Inside a vacuum switch, metal vapour and droplets from the arc must not reach the thin folds of a bellows. The part rides on the moving stem, and distances run from the stem's shoulder towards the bellows. The stem's neck is 25.8 mm across, with 0.5 mm of its length free before the bellows begins. The bellows is 35 mm across and ends at 28.5 mm on a fixed ring. Around it hangs a fixed tube of 43 mm bore, at the opposite potential when the switch is open, whose end lies at 15 mm; at least 2.5 mm must stay between the two. The stem moves 2.5 mm towards the ring. The part goes through a brazing furnace, and 12,000 are used each year.

The line of sight to the folds runs down between the tube and the bellows, so the shield has to be a cup that reaches past the tube's end. I make it 19 mm high, 4 mm beyond that end. With the stem fully open it still clears the fixed ring by 7 mm.

Its outside diameter of 37.5 mm divides the room: 2.75 mm to the tube for the voltage, and 0.75 mm inside to the bellows, which must not rub.

304L sheet of 0.5 mm fills the free length of the neck exactly and withstands the furnace. The cup is blanked, drawn, pierced to 26 mm for a 0.2 mm braze gap, and trimmed. The inner corner radius is 1 mm, only twice the sheet's thickness and tight for a draw, so the cup is drawn with 2 mm there and then restruck to 1 mm. Tumbling rounds the edges, which matters next to high voltage, and nickel plating lets the braze wet the steel.

CAD program (OpenSCAD, mm):

```openscad
// Bellows shield.

$fn = 96;

BELLOWS_BORE = 26;
SHIELD_T = 0.5;
SHIELD_R = 1;
HOOD_D = 37.5;  // bellows shield; it covers the folds to 4 past the fixed tube's end
HOOD_H = 19;

d = HOOD_D;
height = HOOD_H;
wall = SHIELD_T;
radius = SHIELD_R;
hole = BELLOWS_BORE;

r = d / 2;

// Points of an arc about centre, from angle a to angle b
function arc(centre, radius, a, b, steps = $fn / 4) =
    [for (i = [0 : steps])
        let (t = a + (b - a) * i / steps)
        centre + radius * [cos(t), sin(t)]];

// Both bends of the wall share one centre
bend = [r - wall - radius, wall + radius];

rotate_extrude()
    polygon(concat(
        [[hole / 2, 0]],
        arc(bend, radius + wall, -90, 0),
        [[r, height], [r - wall, height]],
        arc(bend, radius, 0, -90),
        [[hole / 2, wall]]
    ));
```
